This is the lever housing of a hydraulic bicycle brake, 100,000 a year, used outdoors. Datum: the blade's pivot axis is z, and y runs along the handlebar.

- Blade: 9.8 mm wide over its bushes, on a 5 mm pin that carries 2.6 kN.
- Piston: 10 mm bore on x = 13.5. It rests at y = 18 on an 11.8 x 1 mm washer held by a 12 mm circlip; stroke 7.5 mm. Its seal lips rest at y = 26.2 and 39.7.
- Oil: a reservoir on the +z side feeds the line at rest and is cut off within 1.5 mm of stroke. Peak 200 bar.
- Cover: M3 screws at x = 13.5, y = 10.5 and 50.5.
- Handlebar: 22.2 mm, axis at x = 60.5, with a cap on M5 screws at y = 1, z = ±16.
- Parking catch: 4 mm pin at (-2, 10.3); 3.6 mm spring at x = 4.
- Switch: 5 mm, at x = 28.5.
- Hose nut: M8 x 0.75.

One part has to be fork, cylinder, reservoir and half a clamp. At 100,000 a year that is a die casting in A380, with slides coring the fork and bore, the bar seat and the hose port. Walls have 1.5° of draft, and the bore is cored small and finished by machining. Resin seals the pores before paint.

The housing is 16 mm round the 10 mm bore. The thinnest place is 2 mm, under the cover screw hole at y = 50.5: 20 MPa x (7² + 5²) / (7² - 5²) = 62 MPa at the bore's surface, which the casting carries.

The reservoir's floor lies 3 mm above the bore. A 0.6 mm port at y = 40.4 stands just ahead of the front lip and is shut after 1.0 mm. A 1.5 mm port at y = 35.2 feeds the space between the lips; the rear lip stops 0.75 mm short of it.

A chamfer at y = 18 leads the seals into the bore. The fork's cheeks are 4.5 mm thick, and the clamp face stops 0.5 mm short of the bar's axis so that the cap can squeeze.

CAD program (FreeCAD, mm):

```python
"""Master body."""

import FreeCAD as App
import Part
from FreeCAD import Vector
from math import copysign, radians, sqrt, tan

DIE_DRAFT = 1.5
STOCK = 0.5
POINT = tan(radians(31))  # depth of a drill's point for each mm of radius
UP, DOWN, OUT, BACK = Vector(0, 0, 1), Vector(0, 0, -1), Vector(0, -1, 0), Vector(0, 1, 0)
XY, XZ, YZ = App.Rotation(), App.Rotation(Vector(1, 0, 0), 90), App.Rotation(Vector(1, 1, 1), 120)  # normals to +z, -y, +x
BORE_X, BORE_D, HOUSING_D, BULGE_D = 13.5, 10, 16, 22.5
FORK_Z, SLOT_Z, SLOT_X, SLOT_Y, SLOT_R = 9.5, 5, 23.5, 14.5, 4.5
MOUTH_D, CLIP_Y, CLIP_D, CLIP_W, SEAT_Y, BORE_END, BORE_LEAD = 12, 15.9, 12.5, 1.1, 18, 62, 1
BODY_END, PORT_BOSS_D, BORE_CHAMFER = 76.5, 12.5, 0.6
BAR_X, BAR_D, RING_D = 60.5, 22.2, 28.5  # takes a 22.2 mm handlebar
CLAMP_Y = 1
CLAMP_W = 16
CLAMP_GAP = 1
CLAMP_SCREW_Z = 16
WEB = [(-7.5, 14, 3), (-7.5, -3.5, 4), (-1, -7.5, 5), (7, -6.5, 10), (13, -4, 10), (22, -4.5, 15), (31, -3.9, 30),
       (51, CLAMP_Y - CLAMP_W / 2, 20), (64, CLAMP_Y - CLAMP_W / 2, 0), (64, CLAMP_Y + CLAMP_W / 2, 0), (53, CLAMP_Y + CLAMP_W / 2, 20),
       (37.5, 14, 12), (22, 26, 2), (5, 26, 2)]
FAIRING = [(36.5, 2.5, 9), (38, 4.2, 11.3), (41, 5.8, 14.6), (46, 6.6, 18.5), (52, 6.8, 21.3), (57, 6.8, 22), (62, 6.8, 22)]  # x, half width, height
FAIRING_POCKET_AT, FAIRING_POCKET = (45.5, -1, 12), (6.5, 3.4)  # cores the fairings from behind
UNDER_POCKETS = [((23, 19.3), 10), ((4.5, 19.5), 6)]  # place and depth; they core the web from below
ARM_POCKET = [(15, -50, 0), (50, -50, 0), (50, 5.5, 0), (38, 9, 3), (33, 12.5, 3), (15, 12.5, 0)]
TUB = [(0, 1.5), (12.3, 12), (10, 53), (0, 65.5), (-10, 53), (-12.3, 12)]  # reservoir, about the bore
TUB_WALL, TUB_FLOOR, DECK_Z, SCREW_BOSS_D = 2.9, 8, 14.5, 6.6
COVER_SCREWS_Y = (10.5, 50.5)
TIMING_Y, REFILL_Y = 40.4, 35.2  # the fine drill's chuck passes the cover screw's boss
SENSOR_X = 28.5
SENSOR_D = 5
LOCK_Y = 16
PIVOT_D, PIVOT_HEAD_D, PIVOT_HEAD_H = 5, 6.2, 1
CATCH_AT, CATCH_PIN_D, CATCH_TAIL = (-2, 10.3), 4, (6, -0.3)
CATCH_SPRING_D = 3.6
CATCH_SPRING_L = 12
PORT_DEPTH = 11
PORT_DRILL = 7.2
PASSAGE_D = 2.5


def outline(corners, inset=0, plane=XY, offset=0):
    """A closed wire through anticlockwise corners (x, y, radius), all of it then moved in by inset."""
    turns = []
    for (x0, y0, _), (x, y, radius), (x1, y1, _) in zip(corners[-1:] + corners[:-1], corners, corners[1:] + corners[:1]):
        # inward normals of the sides before and after the corner
        before, after = Vector(y0 - y, x - x0, 0).normalize(), Vector(y - y1, x1 - x, 0).normalize()
        across = before + after
        reach = across * (1 / (1 + before.dot(after)))
        if radius:
            radius = copysign(radius, before.cross(after).z)
            centre = Vector(x, y, offset) + reach * radius
            points = [centre - normal * (radius - inset) for normal in (before, across.normalize(), after)]
        else:
            points = [Vector(x, y, offset) + reach * inset]
        turns.append([plane.multVec(point) for point in points])
    edges = []
    for points, following in zip(turns, turns[1:] + turns[:1]):
        if len(points) == 3:
            edges.append(Part.Arc(*points).toShape())
        if (following[0] - points[-1]).Length > 1e-6:
            edges.append(Part.LineSegment(points[-1], following[0]).toShape())
    return Part.Wire(edges)


def rounded(x, y, width, height, radius):
    """Corners of a rounded rectangle about (x, y)."""
    return [(x + i * width / 2, y + j * height / 2, radius) for i, j in [(-1, -1), (1, -1), (1, 1), (-1, 1)]]


def drafted(corners, height, angle, inset=0, plane=XY, offset=0):
    """The outline raised from its plane (lowered, if height is negative), with walls that lean in."""
    lean = abs(height) * tan(radians(angle))
    ends = [outline(corners, inset, plane, offset), outline(corners, inset + lean, plane, offset + height)]
    return Part.makeLoft(ends, True, True)


def turned(at, along, profile):
    """A solid of revolution from (radius, distance along the axis) points."""
    side = Vector(along.z, 0, along.x + along.y)  # square to along, which follows x, y or z
    points = [at + side * radius + along * distance for radius, distance in profile]
    return Part.Face(Part.makePolygon(points + points[:1])).revolve(at, along, 360)


def rod(at, along, d, length, end_d=None):
    return turned(at, along, [(0, 0), (d / 2, 0), ((end_d or d) / 2, length), (0, length)])


def drilled(at, along, d, depth, tap=0, tap_depth=0, countersink=0, ream=0):
    """What a drill takes out; a thread stands at its major diameter."""
    r = (ream or d) / 2
    wall = [(countersink / 2, 0), (r, countersink / 2 - r)] if countersink else [(r, -0.5)]
    if tap:
        wall = [(tap / 2, -0.5), (tap / 2, tap_depth), (r, tap_depth)]
    return turned(at, along, [(0, wall[0][1]), *wall, (r, depth), (0, depth + r * POINT)])


def hose_port(at, along, passage):
    """M8 x 0.75 for a 5 mm brake hose; a 90 degree seat closes the olive on it"""
    return [dict(at=at, along=along, d=PORT_DRILL, depth=PORT_DEPTH, tap=8, tap_depth=PORT_DEPTH - 1.5),
            dict(at=at + along * PORT_DEPTH, along=along, d=PASSAGE_D, depth=passage, countersink=PORT_DRILL)]


def tub(radius):
    """Corners of the reservoir; radius is that of the three at the back."""
    return [(BORE_X + x, y, 7 if y < 20 else radius) for x, y in TUB]


def tub_room(from_y):
    """Corners of the inside of the reservoir, round the boss of the front cover screw, before the wall's inset."""
    y, boss_y = from_y - TUB_WALL, COVER_SCREWS_Y[0]
    radius, boss_r = 1.2 + TUB_WALL, SCREW_BOSS_D / 2 - TUB_WALL
    (_, nose_y), (side_x, side_y) = TUB[:2]
    end_x = side_x * (y - nose_y) / (side_y - nose_y)
    # the corner's round and the boss touch on a common tangent
    rise = (y + radius - boss_y) / (radius + boss_r)
    boss_x = (boss_r - (y - boss_y) * rise) / sqrt(1 - rise ** 2)
    return [(BORE_X - end_x, y, radius), (BORE_X - boss_x, y, radius), (BORE_X, boss_y + boss_r / rise, boss_r),
            (BORE_X + boss_x, y, radius), (BORE_X + end_x, y, radius), *tub(1.5 + TUB_WALL)[1:]]


def body_cores():
    """The three slides of the body's die: fork and bore, handlebar seat, hose port."""
    arm = drafted(rounded(32.3, 0, 26.5, 8.6, 1.5), 50, -2, plane=XZ, offset=-SLOT_Y)  # the blade's lobe swings in it
    arm = arm.common(Part.Face(outline(ARM_POCKET, offset=-10)).extrude(UP * 20))
    arm = arm.makeFillet(0.8, [e for e in arm.Edges if e.BoundBox.YMin > 4])
    fork = drafted(rounded(SLOT_X - 21, 0, 40, 2 * (SLOT_Z - 0.7), 3.5), 50, -1, plane=XZ, offset=STOCK - SLOT_Y).multiFuse([
        arm,
        rod(Vector(BORE_X, SEAT_Y - STOCK, 0), OUT, MOUTH_D - 1.6, 25, MOUTH_D - 0.4),
        rod(Vector(BORE_X, BORE_END - STOCK, 0), OUT, BORE_D - 2.3, 45, BORE_D - 0.4),
    ])

    seat_y = CLAMP_Y - CLAMP_W / 2 - 3
    seat = rod(Vector(BAR_X, seat_y, 0), BACK, BAR_D, CLAMP_W + 6).fuse(
        Part.makeBox(40, CLAMP_W + 6, 48, Vector(BAR_X - CLAMP_GAP / 2, seat_y, -24))
    )
    for z in (-CLAMP_SCREW_Z, CLAMP_SCREW_Z):
        seat = seat.fuse(rod(Vector(BAR_X, CLAMP_Y, z), Vector(-1, 0, 0), 3.8, 10, 3))

    pocket = rounded(*FAIRING_POCKET_AT[::2], *FAIRING_POCKET, 1.5)
    pocket_offset = -FAIRING_POCKET_AT[1]
    port = drafted(pocket, -10, -3, plane=XZ, offset=pocket_offset)
    port = port.makeFillet(0.8, [e for e in port.Edges if e.BoundBox.YMax < FAIRING_POCKET_AT[1] + 0.01])
    port = port.fuse(Part.Face(outline(pocket, -10 * tan(radians(3)), XZ, pocket_offset - 10)).extrude(BACK * (BODY_END + 10)))
    port = port.multiFuse([
        port.mirror(Vector(0, 0, 0), UP),
        rod(Vector(BORE_X, BODY_END, 0), OUT, PORT_DRILL - 0.7, PORT_DEPTH - STOCK, PORT_DRILL - 1.8),
    ])
    return fork, seat, port


def fairing_section(x, half, height):
    y, neck = CLAMP_Y + max(0, 54 - x) / 5, half - height * tan(radians(2))
    side = [(neck, -height, 0.92 * neck), (half, 0, 0), (neck, height, 0.92 * neck)]
    return outline([(y + hand * u, hand * z, r) for hand in (1, -1) for u, z, r in side], plane=YZ, offset=x)


def body_casting():
    plan = tub(2.5)
    side = Part.makeBox(2 * BAR_X, 140, 2 * FORK_Z, Vector(-BAR_X, -70, -FORK_Z))
    for x, d in [(BORE_X, BULGE_D), (BAR_X, RING_D)]:
        barrel = Part.makeCylinder(d / 2, 140)
        barrel.Placement = App.Placement(Vector(x, -70, 0), App.Rotation(Vector(0, 1, 1), 180))  # its seam lies inside the slab
        side = side.fuse(barrel)
    side = side.removeSplitter()
    side = side.makeFillet(6, [e for e in side.Edges if abs(e.CenterOfMass.y) < 1 and 0 < e.CenterOfMass.x < BAR_X - 1])
    reservoir = drafted(plan, DECK_Z + STOCK, DIE_DRAFT)

    # the blend runs where the reservoir's walls rise out of the body
    foot = side.fuse(reservoir)
    root = App.BoundBox(0, 0, 9, 27, 68, 12)
    foot = foot.makeFillet(2, [e for e in foot.Edges if root.isInside(e.BoundBox)])
    foot = foot.common(Part.Face(outline(WEB, 1.2)).extrude(UP * (2 * DECK_Z)))

    web = drafted(WEB, RING_D / 2 + 1, DIE_DRAFT)
    web = web.fuse(web.mirror(Vector(0, 0, 0), UP)).common(side)
    rims = []
    for face in web.Faces:
        u0, u1, v0, v1 = face.ParameterRange
        if abs(face.normalAt((u0 + u1) / 2, (v0 + v1) / 2).z) < 0.05:
            rims += [e for e in face.Edges if e.BoundBox.ZMin * e.BoundBox.ZMax > 25 and e.CenterOfMass.x < 63]
    body = web.makeFillet(0.8, rims)

    fairing = Part.makeLoft([fairing_section(*section) for section in FAIRING], True, False, False, 8)  # no blend at its root
    underside = Part.makeLoft([outline(plan), outline(tub(1.5 + 6), 6, offset=1 - HOUSING_D / 2)], True, True)
    housing = turned(Vector(BORE_X, 20, 0), BACK, [(0, 0), (HOUSING_D / 2, 0), (HOUSING_D / 2, BORE_END - 19), (PORT_BOSS_D / 2, BORE_END - 13),
                                                   (PORT_BOSS_D / 2, BODY_END - 20), (0, BODY_END - 20)])
    for solid in (foot, reservoir, fairing, underside, housing):
        body = body.fuse(solid).removeSplitter()

    top, depth = DECK_Z + STOCK, DECK_Z + STOCK - TUB_FLOOR
    boss = rod(Vector(BORE_X, COVER_SCREWS_Y[1], top), DOWN, SCREW_BOSS_D, depth, SCREW_BOSS_D + 2 * depth * tan(radians(3)))
    room = drafted(tub_room(COVER_SCREWS_Y[0] + 1), -depth, 3, TUB_WALL, offset=top).cut(boss)
    body = body.cut(room.makeFillet(0.7, [e for e in room.Edges if e.BoundBox.ZMax < TUB_FLOOR + 0.01]))
    for core in body_cores():
        body = body.cut(core)
    for (x, y), depth in UNDER_POCKETS:
        body = body.cut(rod(Vector(x, y, depth - FORK_Z), DOWN, 3.2, depth + 1, 4.2))
    return body


BODY_HOLES = [
    *[dict(at=Vector(BORE_X, y, DECK_Z), along=DOWN, d=2.5, depth=depth + 0.8, tap=3, tap_depth=depth) for y, depth in zip(COVER_SCREWS_Y, (10.5, 5.9))],
    *[dict(at=Vector(BAR_X - CLAMP_GAP / 2, CLAMP_Y, z), along=Vector(-1, 0, 0), d=4.2, depth=10.5, tap=5, tap_depth=9) for z in (-CLAMP_SCREW_Z, CLAMP_SCREW_Z)],
    *hose_port(Vector(BORE_X, BODY_END, 0), OUT, 5),
    dict(at=Vector(SENSOR_X, 12.5, 0), along=BACK, d=SENSOR_D + 0.1, depth=13),
    dict(at=Vector(SENSOR_X, LOCK_Y, -FORK_Z), along=UP, d=2.5, depth=FORK_Z + 0.5, tap=3, tap_depth=FORK_Z - 1),
    dict(at=Vector(CATCH_AT[0] + CATCH_TAIL[0], SLOT_Y, 0), along=BACK, d=CATCH_SPRING_D + 0.3, depth=CATCH_AT[1] + CATCH_TAIL[1] + CATCH_SPRING_L - SLOT_Y),
    dict(at=Vector(*CATCH_AT, FORK_Z), along=DOWN, d=CATCH_PIN_D - 0.2, ream=CATCH_PIN_D, depth=2 * FORK_Z + 1),
]
OIL_PORTS = [dict(at=Vector(BORE_X, y, TUB_FLOOR), along=DOWN, d=d, depth=4) for y, d in [(TIMING_Y, 0.6), (REFILL_Y, 1.5)]]

part = body_casting()
part = part.cut(Part.makeBox(30, 140, 2, Vector(BORE_X - 15, -70, DECK_Z)))
part = part.cut(Part.Face(outline(rounded(SLOT_X - 20, 0, 40, 2 * SLOT_Z, SLOT_R), plane=XZ, offset=-SLOT_Y)).extrude(OUT * 30))
for d, start, end in [(MOUTH_D, -10, SEAT_Y), (CLIP_D, CLIP_Y, CLIP_Y + CLIP_W), (BORE_D, 0, BORE_END - BORE_LEAD), (BORE_D - 0.2, 0, BORE_END)]:
    part = part.cut(rod(Vector(BORE_X, start, 0), BACK, d, end - start))
part = part.cut(rod(Vector(BORE_X, SEAT_Y, 0), BACK, BORE_D + 2 * BORE_CHAMFER, BORE_CHAMFER * sqrt(3), BORE_D))  # leads the cups in
part = part.cut(rod(Vector(0, 0, -FORK_Z - 0.5), UP, PIVOT_D, 2 * FORK_Z + 1))
part = part.cut(rod(Vector(0, 0, FORK_Z - PIVOT_HEAD_H), UP, PIVOT_HEAD_D + 0.2, 3))
for hole in OIL_PORTS + BODY_HOLES:
    part = part.cut(drilled(**hole))

result = part.removeSplitter()
Part.show(result)
```
